Shaft for a servo motor that drives a belt. Stations are mm behind the mounting face.

- Output: 14 h6, tip at -30; keyway 5 wide, 3 deep, 20 long, open at the tip; M3 thread in the end.
- Front bearing: bore 15, from -1 to 10, inner ring 21.4 across. It must hold the shaft both ways.
- Two rotor cores: bore 16, from 14 to 32, on a key 5 x 5 x 16.
- Rear bearing: bore 12, from 36 to 44, pressed forward with 40 N.
- Encoder hub: bore 6, front face at 50, set screw at 56.3. It must line up with the rotor key without adjusting.
- A cover at 60 closes the rear.
- Loads: 245 N sideways at -25, 68 N rearward, 1.91 N m at peak, up to 4500 rpm.
- 20,000 a year, in dry air.

The sideways pull bends the shaft most under the front bearing: 245 N × 29.5 mm on 15 mm is 22 MPa. Plain C45 is enough, turned from bar, with the seats ground between centres. The front centre is 5.3 mm across, the usual size for M3, which leaves a seat 1.15 mm wide round the 3 mm thread; at 3.3 mm the seat would be only 0.15 mm wide. It clears the keyway's floor by 1.35 mm and leaves 4 mm of thread. The rear centre has no thread in it and is 3.3 mm across, as the stub's end face is only 5.2 mm across.

Diameters fall from a collar toward both ends, so every part goes on from its own side. The collar, 19.2 mm across and 4 mm long, stops the front bearing and the cores, and stays inside the 21.4 mm inner ring. The 68 N push draws the collar away from the bearing, so the front journal is ground to 15.011 mm, the middle of m5, and the press fit holds. A 15 mm shoulder at 36 takes the rear bearing's 40 N.

Both keyways and a 0.5 mm flat on the 6 mm stub lie in one line. The hub's screw finds the flat and so sets the encoder to the rotor. Reliefs 0.2 mm deep at the shoulders let the wheel run out.

The model, in OpenSCAD:

```openscad
// Shaft.

$fn = 96;
eps = 0.01;

LEAD_IN = 0.4;
M3 = 3;
TAP_DRILL = 2.5;
FRONT_BEARING = [15, 35, 11, 21.4];  // 6202, sealed, C3 clearance
FRONT_BEARING_Z = -1;
REAR_BEARING = [12, 28, 8, 17.1];  // 6001, sealed
REAR_BEARING_Z = 36;
COLLAR_Z = FRONT_BEARING_Z + FRONT_BEARING[2];
WAVE_Z = REAR_BEARING_Z + REAR_BEARING[2];
SHEETS = 36;
SHEET_T = 0.5;
STACK_Z = 14;
STACK_L = SHEETS * SHEET_T;
STACK_END_Z = STACK_Z + STACK_L;
CORE_BORE = 16;
KEY_W = 5;
KEY_DEPTH = 3;
ROTOR_KEY_L = 16;
SHAFT_D = 14;  // h6
TIP_Z = -30;
STEP_Z = -3;
KEYWAY_L = 20;
END_THREAD = 6;  // M3
END_DRILL = 8.5;
FRONT_CENTRE_D = 5.3;  // leaves a seat round the thread
REAR_CENTRE_D = 3.3;
COLLAR_D = 19.2;
SPACER_D = 15;
NECK_D = 11;
STUB_D = 6;
HUB_Z = 50;
SHAFT_END_Z = 58.5;
FLAT_Z = 54;  // in line with the keyways, so it sets the encoder to the poles
FLAT_DEPTH = 0.5;
SLIP = 0.03;
FRONT_FIT = 0.011;  // the middle of m5, which holds the thrust
REAR_FIT = 0.005;  // the middle of k5
RELIEF_W = 1.5;
RELIEF_DEPTH = 0.2;

JOURNAL_END_Z = WAVE_Z + LEAD_IN;
SHAFT_RELIEFS = [
    [FRONT_BEARING[0] - 2 * RELIEF_DEPTH, COLLAR_Z - RELIEF_W],
    [CORE_BORE - 2 * RELIEF_DEPTH, STACK_Z],
    [REAR_BEARING[0] - 2 * RELIEF_DEPTH, REAR_BEARING_Z],
    [STUB_D - 2 * RELIEF_DEPTH, HUB_Z]
];
ROTOR_KEY_Z = STACK_Z + STACK_L / 2;

// The shaft's outline from the tip to the rear end, as a half section in (radius, z).
module shaft_contour() {
    out = SHAFT_D / 2;
    front = (FRONT_BEARING[0] + FRONT_FIT) / 2;
    core = (CORE_BORE - SLIP) / 2;
    rear = (REAR_BEARING[0] + REAR_FIT) / 2;
    stub = (STUB_D - SLIP / 2) / 2;
    core_end = STACK_END_Z + LEAD_IN;

    polygon([
        [0, TIP_Z],
        [out - LEAD_IN, TIP_Z],
        [out, TIP_Z + LEAD_IN],
        [out, STEP_Z],
        [front, STEP_Z + front - out],
        [front, COLLAR_Z],
        [COLLAR_D / 2, COLLAR_Z],
        [COLLAR_D / 2, STACK_Z],
        [core, STACK_Z],
        [core, core_end + LEAD_IN - (core - SPACER_D / 2)],
        [SPACER_D / 2, core_end + LEAD_IN],
        [SPACER_D / 2, REAR_BEARING_Z],
        [rear, REAR_BEARING_Z],
        [rear, JOURNAL_END_Z + LEAD_IN - (rear - NECK_D / 2)],
        [NECK_D / 2, JOURNAL_END_Z + LEAD_IN],
        [NECK_D / 2, HUB_Z],
        [stub, HUB_Z],
        [stub, SHAFT_END_Z - LEAD_IN],
        [stub - LEAD_IN, SHAFT_END_Z],
        [0, SHAFT_END_Z]
    ]);
}

// A round-ended keyway along z, centred on z, with its floor at x = floor_x.
module keyway(length, floor_x, z) {
    translate([floor_x, 0, z])
        rotate([0, 90, 0])
            linear_extrude(KEY_W)
                hull()
                    for (side = [-1, 1])
                        translate([side * (length - KEY_W) / 2, 0])
                            circle(d = KEY_W);
}

// A 60 degree centre that opens at z = 0 and goes up.
module centre(d) {
    translate([0, 0, -eps])
        cylinder(h = d / 2 / tan(30) + eps, r1 = d / 2 + eps * tan(30), r2 = 0);
}

module shaft() {
    difference() {
        rotate_extrude()
            difference() {
                shaft_contour();
                for (relief = SHAFT_RELIEFS)
                    translate([relief[0] / 2, relief[1]])
                        square([COLLAR_D, RELIEF_W]);
            }

        keyway(2 * KEYWAY_L, SHAFT_D / 2 - KEY_DEPTH, TIP_Z);  // open at the tip
        keyway(ROTOR_KEY_L, CORE_BORE / 2 - KEY_DEPTH, ROTOR_KEY_Z);

        translate([STUB_D / 2 - FLAT_DEPTH, -STUB_D / 2, FLAT_Z])
            cube(STUB_D);

        translate([0, 0, TIP_Z - eps]) {
            cylinder(h = END_THREAD + eps, d = M3);
            cylinder(h = END_DRILL + eps, d = TAP_DRILL);
        }

        // centres for grinding
        translate([0, 0, TIP_Z])
            centre(FRONT_CENTRE_D);
        translate([0, 0, SHAFT_END_Z])
            mirror([0, 0, 1])
                centre(REAR_CENTRE_D);
    }
}

shaft();
```
